Design the upper handle of a rivet nut plier. It rocks on a pivot and lifts a pulling rod. All positions are from the pivot, with the handles shut.

1. Pivot pin: 5.5 mm, load 9.65 kN.
2. Trunnion: an 11.5 mm cross pin, 11 mm ahead and 2.95 mm above, pulled down with 9 kN.
3. Spring dowel: 6 mm, 15.5 mm behind and 1.5 mm below.
4. Stop screw: its bush needs an 8.5 mm hole in the handle's top, 30 mm behind.
5. The rod's 10.7 mm collar sits above the trunnion and must stay clear through the whole swing. The rod is put in from above, collar and all, and its 6 mm shank then stands up through the handle's top.
6. It works between two cheeks 17 mm apart.
7. It opens 30 degrees and must stop there against a fixed 14.5 mm rim, centred 11 mm ahead and 15.3 mm below.
8. The hand presses with 650 N, 147 mm behind.

Yearly need: 50,000.

Two loaded pins sit 11.4 mm apart, so the metal between their holes governs. With 0.2 mm of play the holes are 11.7 and 5.7 mm, leaving a 2.7 mm web. I therefore use 2.5 mm sheet, C45 hardened to 45 HRC. The pivot pin then bears at 9650 / (2 × 2.5 × 5.5) = 351 MPa.

The lever is a channel open downward, 16.2 mm wide, which leaves 0.4 mm a side for paint and movement. Inside it is 11.2 mm, just enough for the collar. An 11 mm slot in the back, open at the front, lets the collar in when the rod is fitted, and gives the rod's shank room as the lever swings. The collar itself then stays at least 6 mm below the back.

The lower front corners of the cheeks are rounded chins, 11 mm in radius, placed to land on the rim at 30 degrees, so no separate open stop is needed. It is blanked and formed in a press; the loaded holes are reamed after forming so that they line up across the cheeks.

The part in CadQuery (millimetres):

```python
"""Lever, drawn upside down: x runs back from the pivot, z runs down from the outside of the back, and the pivot is at z = 21.5."""

from math import cos, radians, sin, tan
import cadquery as cq

OPEN = 30  # swing of the lever
ARM = 11  # pivot to rod
PLAY = 0.2
EDGE = 0.5
SHEET, LEVER_SHEET, COAT = 2, 2.5, 0.06  # the lever's cheeks carry both pins, so it is thicker
BEND = 1  # inside radius, in thicknesses
BODY_W = 21
BODY_PIVOT = 18.5
LEVER_W, LEVER_DEPTH, LEVER_PIVOT, LEVER_SAG = 16.2, 14.3, 21.5, -0.5
LEVER = (LEVER_W, LEVER_SAG, LEVER_SHEET)
TAPER_X, TIP_X, TIP_R, SPLAY = 86, 191, 18, 2.3
BLEND = [(106, 0, 0), (110, 0, 0.1), (114, 0, 0.4), (118, 0.1, 0.6), (122, 0.4, 0.5), (126, 0.8, 0.2), (130, 0.97, 0), (134, 1, 0)]  # x, roundness, swell
FRONT_X = -22.5
CHEEK_H = 32.5
THROAT_R = 14
BROW_X, BROW_R, THROAT_X, HEEL_ANGLE = -21, 17, 38, 42
CHIN_R, HEEL_R = 11, 6  # lower edge of the lever's cheeks
NOTCH_W = 11  # in the lever's back, passes the rod's collar
PIN_D = 5.5
NOSE_L = 24
STAKE_H = 1.2
TRUNNION_D = 11.5
STOP_X = 30
BUSH_D = 8.5
DOWEL_AT = (15.5, -1.5)
DOWEL_D = 6
PIVOT_Z = NOSE_L + BODY_PIVOT
RIM_Z = NOSE_L + SHEET + STAKE_H
RISE = ARM * tan(radians(OPEN / 2))  # half the stroke
TRUNNION_AT = (-ARM, RISE)
LEVER_HOLES = [(x, LEVER_PIVOT - up, d + PLAY) for x, up, d in ((*TRUNNION_AT, TRUNNION_D), (0, 0, PIN_D), (*DOWEL_AT, DOWEL_D))]
NOTCH_END = (NOTCH_W / 2 - ARM) / cos(radians(OPEN)) + LEVER_PIVOT * tan(radians(OPEN))
CHIN_H = LEVER_PIVOT + CHIN_R - (RIM_Z + COAT - PIVOT_Z + CHIN_R - (BROW_X + CHIN_R) * sin(radians(OPEN))) / cos(radians(OPEN))


def edge_height(depth, x):
    """Of a handle's wall, where it tapers."""
    return depth - (x - TAPER_X) * tan(radians(SPLAY))


LEVER_SIDE = [(0, -TIP_R, 0), (0, -EDGE, 0), (BROW_X, -EDGE, BROW_R), (BROW_X, CHIN_H, CHIN_R),
              (THROAT_X - (CHIN_H - LEVER_DEPTH) / tan(radians(HEEL_ANGLE)), CHIN_H, HEEL_R),
              (THROAT_X, LEVER_DEPTH, THROAT_R), (TAPER_X, LEVER_DEPTH, 0),
              (TIP_X, edge_height(LEVER_DEPTH, TIP_X), TIP_R), (TIP_X, -TIP_R, 0)]


def side(corners):
    """A side outline, right across a handle."""
    slab = (
        cq.Workplane("XZ", origin=(0, BODY_W, 0))
        .polyline([c[:2] for c in corners])
        .close()
        .extrude(2 * BODY_W)
    )
    for x, z, radius in corners:
        if radius:
            slab = slab.edges(cq.selectors.NearestToPointSelector((x, 0, z))).fillet(radius)
    return slab


def u_section(x, width, radius, z):
    """The outline of a channel across x, its back at z."""
    top = CHEEK_H + 10
    return (
        cq.Workplane("YZ", origin=(x, 0, 0))
        .moveTo(-width / 2, top)
        .lineTo(-width / 2, z + radius)
        .tangentArcPoint((radius, -radius))
        .lineTo(width / 2 - radius, z)
        .tangentArcPoint((radius, radius))
        .lineTo(width / 2, top)
        .close()
        .val()
    )


def form(handle, inset=0):
    """The solid within a handle's outer face, moved in by inset: flat back, blend, round tail."""
    width, sag, sheet = handle
    flat, full = (BEND + 1) * sheet - inset, width / 2 - EDGE - inset
    blend = [u_section(x, width - 2 * inset, flat + part * (full - flat), inset - part * sag - swell) for x, part, swell in BLEND]
    front_l = BLEND[0][0] - FRONT_X + 10
    tail_l = TIP_X - BLEND[-1][0] + 10
    front = cq.Solid.extrudeLinear(blend[0], [], cq.Vector(-front_l, 0, 0))
    tail = cq.Solid.extrudeLinear(blend[-1], [], cq.Vector(tail_l, 0, -tail_l * tan(radians(SPLAY))))
    return (
        cq.Workplane(obj=cq.Solid.makeLoft(blend))
        .union(cq.Workplane(obj=front))
        .union(cq.Workplane(obj=tail))
    )


def make_lever():
    lever = form(LEVER).cut(form(LEVER, LEVER_SHEET)).intersect(side(LEVER_SIDE))
    notch = (
        cq.Workplane("XY", origin=(BROW_X, 0, 0))
        .slot2D(2 * (NOTCH_END - BROW_X), NOTCH_W)
        .extrude((BEND + 1) * LEVER_SHEET)
    )
    lever = lever.cut(notch)
    for x, z, d in LEVER_HOLES:
        lever = lever.cut(cq.Workplane("XZ", origin=(x, LEVER_W, z)).circle(d / 2).extrude(2 * LEVER_W))
    bush_hole = (
        cq.Workplane("XY", origin=(STOP_X, 0, -LEVER_SHEET))
        .circle(BUSH_D / 2)
        .extrude(3 * LEVER_SHEET)
    )
    return lever.cut(bush_hole)


result = make_lever()
```
